Design the pane in the robot's face. A red LED display shines through it, with its lamps 1 mm behind, and it keeps rain out.

Datum: the centre of the opening, which is 412 × 208 mm with R28 corners. The surrounding 3 mm skin is a vertical cylinder of R700 outside, to 193 mm either side of the centre. From there it rounds back at R74, and at the opening's ends it lies 1.2 mm behind the cylinder. The pane must lie flush with the skin. Behind the pane, a ring of foam tape 9 mm wide starts 2 mm inside the opening's edge. The tape's front face lies 3 mm behind the R700 cylinder, on a nylon frame.

A camera lens of 12 mm looks out 81 mm above the centre. An ultrasonic sensor of 15.5 mm sits 184 mm to the robot's right and 64 mm below. Both point square to the surface. They are bonded into the pane and also pass through the frame, in holes 0.3 mm over their size.

Sun and frost take it from −10 to 60 °C. Yearly need: 100.

Tinted acrylic lets the red light through and stands up to sun. It is laser-cut flat, holes included, and then bent hot over a form to R700. The edges therefore stand square to the pane, and no mould is needed.

The tape's seat sets the thickness at 3 mm. Before its ends are ground, the pane measures 410.4 × 206.4 mm with R27.2 corners, which leaves 0.8 mm all round. Nylon grows about 40 millionths per kelvin more than acrylic, so over 40 K each end shifts 206 × 0.00004 × 40 = 0.3 mm against the frame. The gap and the soft tape allow that, but the frame's holes don't: the sensor moves with the pane by 184 × 0.00004 × 40 = 0.3 mm and has 0.15 mm of room. The frame's designer is therefore asked to open these holes to 13 mm for the lens and 16.5 mm for the sensor before a pane is fitted, which gives each 0.5 mm of room.

Bending alone leaves the pane at R700 right to its ends, where it stands 1 mm proud of the skin. Its outer face is therefore ground to the skin's R74 from 193 mm outward and polished. That leaves it 2 mm thick at the end edges and widens the gap there to 1.1 mm.

The holes are 12.3 and 15.8 mm, 0.3 mm over lens and sensor. The camera's hole leaves 16 mm of pane above it, so it stays clear of the tape.

The part in build123d (millimetres):

```python
"""Window, in the robot's coordinates: the nose points to -y, +x is the robot's left, and the centre of the opening lies at (0, -436, 392)."""

import math
from build123d import *

X, Y, Z = Vector(1, 0, 0), Vector(0, 1, 0), Vector(0, 0, 1)
NOSE_Y = -436
WALL = 3
FACE_R = 700
FACE_END = 192.7  # from here outward the skin rounds back
NOSE_CORNER = 74
WINDOW_W = 412
WINDOW_H = 208
WINDOW_R = 28
WINDOW_Z = 392
FACE_CAMERA, FACE_SONAR = (0, 473), (-184, 328)
LENS_D, SONAR_D, SEAT_PLAY = 12, 15.5, 0.3


def prism(sketch, axis, start, end, mode=Mode.ADD):
    """Extrudes a sketch along x (drawn in y, z), y (drawn in x, z) or z."""
    plane = {"x": Plane.YZ.offset(start), "y": Plane.XZ.offset(-start), "z": Plane.XY.offset(start)}[axis]
    return extrude(plane * sketch, end - start, dir={"x": X, "y": Y, "z": Z}[axis], mode=mode)


def rounded(x, y, width, height, radius):
    with BuildSketch() as sketch:
        with Locations((x, y)):
            RectangleRounded(width, height, radius)
    return sketch.sketch


def posts(points, d, length, way=Z, mode=Mode.ADD):
    with Locations(*[Plane(Vector(*p), z_dir=way).location for p in points]):
        Cylinder(d / 2, length, align=(Align.CENTER, Align.CENTER, Align.MIN), mode=mode)


def holes(points, d, depth, way=Z):
    posts(points, d, depth, way, Mode.SUBTRACT)


def on_face(x, z, inset):
    """A point under the face, and the way out there."""
    at = Vector(x, NOSE_Y + FACE_R - math.sqrt(FACE_R ** 2 - x ** 2), z)
    out = (at - Vector(0, NOSE_Y + FACE_R, z)).normalized()
    return at - out * inset, out


def behind_face(outer, inner, sketch, mode=Mode.ADD):
    """A curved slab between two depths under the face."""
    with BuildPart() as slab:
        with BuildSketch(Plane.XY.offset(WINDOW_Z - WINDOW_H)):
            with Locations((0, NOSE_Y + FACE_R)):
                Circle(FACE_R - outer)
                Circle(FACE_R - inner, mode=Mode.SUBTRACT)
        extrude(amount=2 * WINDOW_H)
        prism(sketch, "y", NOSE_Y - 10, NOSE_Y + 70, Mode.INTERSECT)
    add(slab.part, mode=mode)


def window_opening(by=0.0):
    return rounded(0, WINDOW_Z, WINDOW_W + 2 * by, WINDOW_H + 2 * by, WINDOW_R + by)


def skin_front():
    """The skin's front seen from above: the face, and the rounds that run back from its ends."""
    centre, turn = Vector(0, NOSE_Y + FACE_R), math.degrees(math.asin(FACE_END / FACE_R))
    with BuildSketch() as front:
        with BuildLine():
            face = CenterArc(centre, FACE_R, 270 - turn, 2 * turn)
            right = CenterArc(face @ 0 + (centre - face @ 0) * (NOSE_CORNER / FACE_R), NOSE_CORNER, 210 - turn, 60)
            left = CenterArc(face @ 1 + (centre - face @ 1) * (NOSE_CORNER / FACE_R), NOSE_CORNER, 270 + turn, 60)
            Line(left @ 1, right @ 0)
        make_face()
    return front.sketch


def face_seats():
    """Holes through the window for the front camera and sonar."""
    for (x, z), d in ((FACE_CAMERA, LENS_D), (FACE_SONAR, SONAR_D)):
        at, out = on_face(x, z, -2)
        holes([at], d + SEAT_PLAY, 12, -out)


width, height, radius = WINDOW_W - 1.6, WINDOW_H - 1.6, WINDOW_R - 0.8
with BuildPart() as window:
    for depth in (-5, 70):  # its edges stand square to the pane
        with BuildSketch(Plane.XZ.offset(-NOSE_Y - depth)):
            add(rounded(0, WINDOW_Z, width * (FACE_R - depth) / math.sqrt(FACE_R ** 2 - width ** 2 / 4), height, radius))
    loft(ruled=True)
    behind_face(-1, WALL, window_opening(9), Mode.INTERSECT)
    prism(skin_front(), "z", WINDOW_Z - WINDOW_H, WINDOW_Z + WINDOW_H, Mode.INTERSECT)  # its ends are ground flush with the skin
    face_seats()

result = window.part
```
